A cleaning robot's left wheel hangs on a swinging gear case. This piece closes the case's outer side, forms the outer pivot and takes the pull of the wheel's spring.

Datum: x outward from the robot's middle, y forward from the axle, z from the floor.

- Case's rim at x 146.5; screw bosses (2.2 mm) at y/z 64.5/45.2, 38/22.6 and −20/31.
- Pivot: y 54.9, z 43.7; a 10.3 mm hole in the chassis wall, whose inner face is at x 149.3. Swing 35°.
- Gear pins, 2 mm, to x 147.4: 38.1/41.0 and 20.9/38.3. The first pin's gear ends at x 139.7.
- Axle end: 4 mm, y 0, z 35, to x 148.
- Spring: 1 mm wire hook at x 141, y 62, z 67, pulling rearward with 27 N.
- Wheel load 23 N; grit and hair.
- 200,000 a year.

Spring, pivot and gear pins all load this cover, so it is glass-filled nylon, a 2 mm plate that follows the case.

A horn rises from the pivot to a 4 mm peg for the spring. The hook sits 5.5 mm from the peg's root: 27 N × 5.5 mm gives about 27 MPa. A lip at the peg's end keeps the hook from slipping off. The lip would be an undercut, so a notch runs through the horn and along the peg, and the mould's core reaches the lip through it without a slide.

The pivot is a hollow 10 mm stub with a 14 mm shoulder, 0.2 mm from the chassis wall. The plate itself has only 0.8 mm of room to that wall, so the screw heads, 1.83 mm high, are sunk by 1.4 mm. They stand out by 0.43 mm, 0.17 mm less than the shoulder. Sunk by only 1.2 mm, they would stand out by 0.63 mm, 0.03 mm more than the shoulder, and rub on the wall before it does. Under each head 0.6 mm of plate is left, clamped against the case's boss.

Blind holes of 2.05 mm hold the gear pins' ends. A boss on the first pin stops 0.2 mm short of its gear and keeps it in place. A short lip inside the upper edge helps to locate the cover on the case.

The model, in OpenSCAD:

```openscad
// Left arm cover. Drawn as the right one, with x outward, then mirrored: the result lies at negative x.

$fn = 96;
eps = 0.01;

DRAFT = 0.6;
CLEAR = 2.6;  // clearance hole of a 2.2 screw
PIN_FLOOR = 0.9;
WHEEL_D = 70;
WHEEL_STAGES = [[0.5, 12, 56], [0.6, 12, 46], [0.8, 13, 40]];  // module, pinion, wheel: 55 to 1
ARM_IN = 128.5;
ARM_SPLIT = 146.5;
ARM_OUT = 148.5;
ARM_SLANT = 9;
ARM_SCREWS = [[64.5, 45.2], [38, 22.6], [-20, 31]];
WHEEL_WELL = [106.5, 149.3, -37, 73.5];
SPRING_X = 141;
SPRING_PEG = [62, 67];
// the lip that keeps the spring's hook on: its face (x), reach and width; the flat that it stands on
PEG_LIP = [SPRING_X - 1, 3.2, 2];
PEG_FLAT = 1.6;

function polar(r, degrees, centre = [0, 0]) = centre + r * [cos(degrees), sin(degrees)];

// Distance of a gear train's k-th shaft from its motor.
function spacing(stages, k) =
    k == 0 ? 0 : spacing(stages, k - 1) + stages[k - 1][0] * (stages[k - 1][1] + stages[k - 1][2]) / 2;

// The shafts of a straight train, from the motor to the output; the motor lies at the angle `slant` from the output.
function shafts(stages, output, slant) =
    [for (k = [0 : len(stages)]) polar(spacing(stages, len(stages)) - spacing(stages, k), slant, output)];

AXLE = [0, WHEEL_D / 2];
ARM_SHAFTS = shafts(WHEEL_STAGES, AXLE, ARM_SLANT);
PIVOT = ARM_SHAFTS[0];
TRUNNION_D = 10;
AXLE_D = 4;

// Circles [x, y, r] that the outline is drawn tight round.
ARM_OUTLINE = [
    [AXLE.x, AXLE.y, 19.5],
    [ARM_SCREWS[2].x, ARM_SCREWS[2].y, 4.4],
    [ARM_SCREWS[1].x, ARM_SCREWS[1].y + 0.4, 4.8],
    [PIVOT.x, PIVOT.y, 17.2]
];
HORN = [[PIVOT.x, PIVOT.y, 9], [SPRING_PEG.x, SPRING_PEG.y, 3.6]];

// A round peg that is true to size at z0 and narrows toward z1 by its draft.
module peg(at, d, z0, z1, draft = DRAFT) {
    h = abs(z1 - z0);
    translate([at.x, at.y, z0])
        mirror([0, 0, z1 < z0 ? 1 : 0])
            cylinder(h = h, d1 = d, d2 = d - 2 * h * tan(draft));
}

module bore(at, d, z0, z1) {
    peg(at, d, z0, z1, 0);
}

// A band round circles, true to size at z0 and narrowing toward z1 by its draft.
module pad(circles, z0, z1, draft = DRAFT, grow = 0) {
    hull()
        for (c = circles)
            peg([c.x, c.y], 2 * (c[2] + grow), z0, z1, draft);
}

// A rectangular block, true to size at z0 and narrowing toward z1 by its draft.
module block(x0, x1, y0, y1, z0, z1, draft = DRAFT) {
    h = abs(z1 - z0);
    size = [x1 - x0, y1 - y0];
    inset = 2 * h * tan(draft);
    translate([(x0 + x1) / 2, (y0 + y1) / 2, z0])
        mirror([0, 0, z1 < z0 ? 1 : 0])
            linear_extrude(height = h, scale = [1 - inset / size.x, 1 - inset / size.y])
                square(size, center = true);
}

// Runs through the horn and along the spring's peg up to its lip.
module lip_notch() {
    y = SPRING_PEG.x;
    z = SPRING_PEG.y;
    block(y + PEG_FLAT, y + 6, z - 1.5, z + 1.5, PEG_LIP[0], ARM_OUT + 1, -DRAFT);
}

module locating_lip() {
    intersection() {
        difference() {
            pad(ARM_OUTLINE, ARM_SPLIT, ARM_SPLIT - 1.2, grow = -1.8);
            pad(ARM_OUTLINE, ARM_SPLIT + 1, ARM_SPLIT - 2, 0, -3);
        }
        translate([22, 45, 140]) cube([34, 25, 10]);
    }
}

// Lies flat: y and z of the arm are drawn as x and y, and its outward x as z.
module right_arm_cover() {
    y = SPRING_PEG.x;
    z = SPRING_PEG.y;
    peg_end = SPRING_X - 3.5;
    trunnion_end = WHEEL_WELL[1] + 2.4;

    difference() {
        union() {
            difference() {
                union() {
                    pad(ARM_OUTLINE, ARM_SPLIT, ARM_OUT);
                    pad(HORN, ARM_SPLIT, ARM_OUT);
                    peg(PIVOT, 14, ARM_OUT, WHEEL_WELL[1] - 0.2);
                    peg(PIVOT, TRUNNION_D, ARM_OUT, trunnion_end);
                    peg(SPRING_PEG, 4, ARM_SPLIT, peg_end);
                    peg(ARM_SHAFTS[1], 4.8, ARM_SPLIT, ARM_IN + 11.4);
                    block(y, y + PEG_LIP[1], z - PEG_LIP[2] / 2, z + PEG_LIP[2] / 2, PEG_LIP[0], peg_end);
                }
                lip_notch();
            }
            locating_lip();
        }
        peg(PIVOT, TRUNNION_D - 4 + 2 * eps * tan(DRAFT), trunnion_end + eps, ARM_OUT);
        bore(AXLE, AXLE_D + 0.2, 140, 150);
        for (k = [1, 2])
            bore(ARM_SHAFTS[k], 2.05, 135, ARM_OUT - PIN_FLOOR);
        for (p = ARM_SCREWS) {
            bore(p, CLEAR, 140, 150);
            bore(p, 4.6, ARM_OUT - 1.4, 150);  // sinks the heads below the pivot's shoulder
        }
    }
}

mirror([1, 0, 0])
    rotate([90, 0, 90])
        right_arm_cover();
```
